Needed: a bearing piece for one end of a toy's camshaft, where the shaft leaves the gearbox. 300,000 a year.

Measured along the shaft from the toy's middle, in mm:
- a clutch sleeve ends at 17.2 and pushes outward with 30 N
- the gearbox's ABS wall lies from 20.4 to 22, with a 6.65 bore that has a 0.3 lead-in on the inside
- a cam's hub begins at 22.2 and takes that push

The shaft is 3 mm square steel and turns at 67 rpm in either direction. The 30 N must reach the cam without rubbing on the wall, yet the shaft may wander only slightly toward this side. When a child leans on a paw, the bearing sees about 185 N across the shaft for a moment. Grease is present, but nobody renews it.

The square shaft can't run in a round bore, so this piece makes it round. Acetal slides well on ABS with old grease, and the part is simple to mould.

It is 5.0 long, from the sleeve at 17.2 to the cam at 22.2, so the 30 N passes straight through it. The journal is 6.4 in the 6.65 bore. Between the chamfers of bore and journal 1.2 mm of the wall bears, so 185 N makes 185 / (6.4 × 1.2) = 24 MPa, acceptable for a moment.

Inside the gearbox an 8.6 flange ends at 20.2, 0.2 short of the wall. It doesn't touch in normal running, but stops the shaft if it is pushed outward.

The square hole is 3.05, a slip fit, since the cam and not this piece is pressed on. It has a 0.4 lead-in on the flange side, and the journal's free end is chamfered by 0.3 to find the bore when the gearbox closes.

CAD program (FreeCAD, mm):

```python
"""Collar."""

import FreeCAD as App
import Part
from FreeCAD import Vector

WALL = 1.6
END_PLAY = 0.2
CASE_X = 22
CASE_IN = CASE_X - WALL
SHAFT_SQ = 3
JOURNAL_D = 6.4
KEYED = 0.05
COLLAR_X = 17.2


def square(width, z):
    h = width / 2
    return Part.makePolygon([Vector(-h, -h, z), Vector(h, -h, z), Vector(h, h, z), Vector(-h, h, z), Vector(-h, -h, z)])


def hub(d, z0, z1):
    return Part.makeCylinder(d / 2, z1 - z0, Vector(0, 0, z0))


def journal(d, z0, z1, size=0.3):
    """A round seat with a lead-in at its free end, z1."""
    short = z1 - size
    return hub(d, z0, short).fuse(Part.makeCone(d / 2, d / 2 - size, size, Vector(0, 0, short)))


def square_bore(width, z0, z1):
    """A square hole with a lead-in at z0, where it is entered."""
    bore = Part.Face(square(width, z0)).extrude(Vector(0, 0, z1 - z0))
    lead = Part.makeLoft([square(width + 0.8, z0), square(width, z0 + 0.4)], True, True)
    return [bore, lead]


collar = hub(8.6, COLLAR_X, CASE_IN - END_PLAY)
collar = collar.fuse(journal(JOURNAL_D, CASE_IN - END_PLAY, CASE_X + END_PLAY)).removeSplitter()
for tool in square_bore(SHAFT_SQ + KEYED, COLLAR_X, CASE_X + END_PLAY):
    collar = collar.cut(tool)

result = collar
Part.show(result)
```
